Design the upright plate that carries a robot's right arm on a 160 mm square column. Measure from the arm's axis on the outer face, with up and rear positive. The column's top is at −170 mm; below it, the column fills the outer face's plane from −75 to 52 mm, and a plane 15 mm further in from −82 to 84 mm. Two tie plates end on that inner plane, with M6 threads at 76 and −160 mm height, each at −20, 18 and 56 mm. The arm's foot is a ring, 131 to 172 mm across and 9 mm thick under its M8 screws, which sit at 75 mm radius, 84°, 150°, 210° and 276° from up toward the rear. At the top the ring opens into a connector box, whose walls stand on the plate up to 85 mm height, from −56 to 78 mm. An M4 earth screw goes at 58 mm height, −80 mm. The arm brings 230 N, 180 Nm of tilt and 176 Nm of twist. Ten a year.

The mating planes set the thickness at 15 mm. In 6061-T6 that takes an M8 x 20 through the 9 mm foot with 11 mm of thread. Tilting about the foot's lower edge loads each upper M8 with about 0.9 kN.

The plate is milled, 286 mm high and 208 mm deep. A notch lets its lower edge stand on the column's top, so the weight doesn't hang on screws. Two legs reach 30 mm down beside the column, each with a 6.6 mm hole. The column crosses the plate at a slant and would cut into the rear leg from inside, so a pocket 11 mm deep leaves 4 mm there. Face to face, the front leg clears the column by about 6 mm and the rear one by about 3 mm.

The M6 holes are countersunk, because the upper heads lie under the arm's base.

CAD program (build123d, mm):

```python
"""Right shoulder plate, drawn lying down: x points up and y to the rear from the arm's axis, and the outer face is z = 0."""

import math
from typing import NamedTuple
from build123d import *

PITCH = {1.6: 0.35, 2: 0.4, 2.5: 0.45, 3: 0.5, 4: 0.7, 5: 0.8, 6: 1, 8: 1.25, 10: 1.5, 12: 1, 20: 1.5}  # the last two are fine threads
CLEAR = {1.6: 1.8, 2: 2.2, 2.5: 2.7, 3: 3.2, 4: 4.3, 5: 5.5, 6: 6.6, 8: 9, 10: 11}
SUNK_HEAD = 2.24  # ISO 10642, in diameters
COLUMN_TOP = 1180
SHOULDER_HEIGHT = 1350
PLATE_THICK, PLATE_FRONT, PLATE_REAR, PLATE_UP, PLATE_DOWN = 15, 103, 105, 86, 200
NOTCH_FRONT, NOTCH_REAR, RELIEF_REAR, RELIEF_DEEP = 84, 62, 88, 11
GUSSET_THICK = 20
GUSSET_SCREWS = (-20, 18, 56)
BASE_FLANGE = 10
BASE_BOLT_R = 75
BASE_BOLT_ANGLES = (84, 150, 210, 276)
PLATE_EARTH_AT = (58, -80)  # on the shoulder plate


class Holes(NamedTuple):
    """Holes of one kind. Each place lies on the work with its z pointing out."""
    at: list
    d: float
    depth: float
    tap: float = 0  # depth of the thread
    sink: float = 0  # diameter of the countersink
    spot: tuple = ()  # diameter and height of the counterbore above the place
    ream: bool = False


def tapped(at, d, depth):
    return Holes(at, d, depth + 2 * PITCH[d], tap=depth)


def sunk(at, d, depth, spot=0):
    return Holes(at, CLEAR[d], depth, sink=SUNK_HEAD * d, spot=(math.ceil(SUNK_HEAD * d * 10) / 10, spot) if spot else ())


def shifted(places, by):
    return [at * Pos(0, 0, by) for at in places]


def drill(*kinds):
    """Cuts the holes into the part that is being built."""
    for h in kinds:
        r, core = h.d / 2, (h.d - PITCH[h.d]) / 2 if h.tap else h.d / 2
        mouth = max(h.sink / 2, r)
        top = [(0, h.spot[1]), (h.spot[0] / 2, h.spot[1]), (h.spot[0] / 2, 0)] if h.spot else [(0, 0.3), (mouth, 0.3)]
        wall = [(mouth, 0), (r, r - mouth)] if h.sink else [(r, 0)]
        wall += [(r, -h.tap), (core, -h.tap)] if h.tap else []
        tool = Solid.revolve(Face(Wire.make_polygon([(x, 0, z) for x, z in (*top, *wall, (core, -h.depth), (0, -h.depth - 0.6 * core))])), 360, Axis.Z)
        with Locations(*h.at):
            add(tool, mode=Mode.SUBTRACT)


def outline(*corners, mode=Mode.ADD):
    """A polygon in the sketch that is being built; a third number rounds that corner."""
    flat = [c[:2] for c in corners]
    clockwise = sum(a[0] * b[1] - a[1] * b[0] for a, b in zip(flat, [*flat[1:], flat[0]])) < 0
    face = Face(Wire.make_polygon(flat[::-1] if clockwise else flat))
    for x, y, radius in (c for c in corners if len(c) > 2):
        face = face.fillet_2d(radius, [face.vertices().sort_by_distance((x, y, 0))[0]])
    add(face, mode=mode)


BASE_BOLTS = [Rot(0, 0, angle) * Pos(BASE_BOLT_R, 0, BASE_FLANGE - 1) for angle in BASE_BOLT_ANGLES]
HEAD_TOP = SHOULDER_HEIGHT + PLATE_UP
GUSSET_LEVELS = (COLUMN_TOP, HEAD_TOP - GUSSET_THICK)


def plate_screws(side, levels=GUSSET_LEVELS):
    return [Pos(side * (level + GUSSET_THICK / 2 - SHOULDER_HEIGHT), y, 0) for level in levels for y in GUSSET_SCREWS]


def shoulder_plate_holes(side):
    legs = [Pos(-side * (PLATE_DOWN - 14), y, 0) for y in (9 - PLATE_FRONT, PLATE_REAR - 9)]
    return [sunk(plate_screws(side), 6, PLATE_THICK + 1), tapped(shifted(BASE_BOLTS, 1 - BASE_FLANGE), 8, PLATE_THICK + 2.5), Holes(legs, 6.6, PLATE_THICK + 1),
            tapped([Pos(*PLATE_EARTH_AT)], 4, 8.5)]


side = 1

top, low, notch = side * PLATE_UP, -side * PLATE_DOWN, side * (COLUMN_TOP - SHOULDER_HEIGHT)
with BuildPart() as part:
    with BuildSketch():
        outline((top, -PLATE_FRONT, 3), (top, PLATE_REAR, 3), (low, PLATE_REAR, 3), (low, NOTCH_REAR + 6), (notch, NOTCH_REAR + 6, 6.5), (notch, -NOTCH_FRONT - 5, 6.5), (low, -NOTCH_FRONT - 5), (low, -PLATE_FRONT, 3))
    extrude(amount=-PLATE_THICK)
    with BuildSketch(Plane.XY.offset(-PLATE_THICK)):
        outline((notch, 0), (notch, RELIEF_REAR + 3, 6.5), (low - side, RELIEF_REAR + 3), (low - side, 0))
    extrude(amount=RELIEF_DEEP, mode=Mode.SUBTRACT)
    drill(*shoulder_plate_holes(side))

result = part.part
```
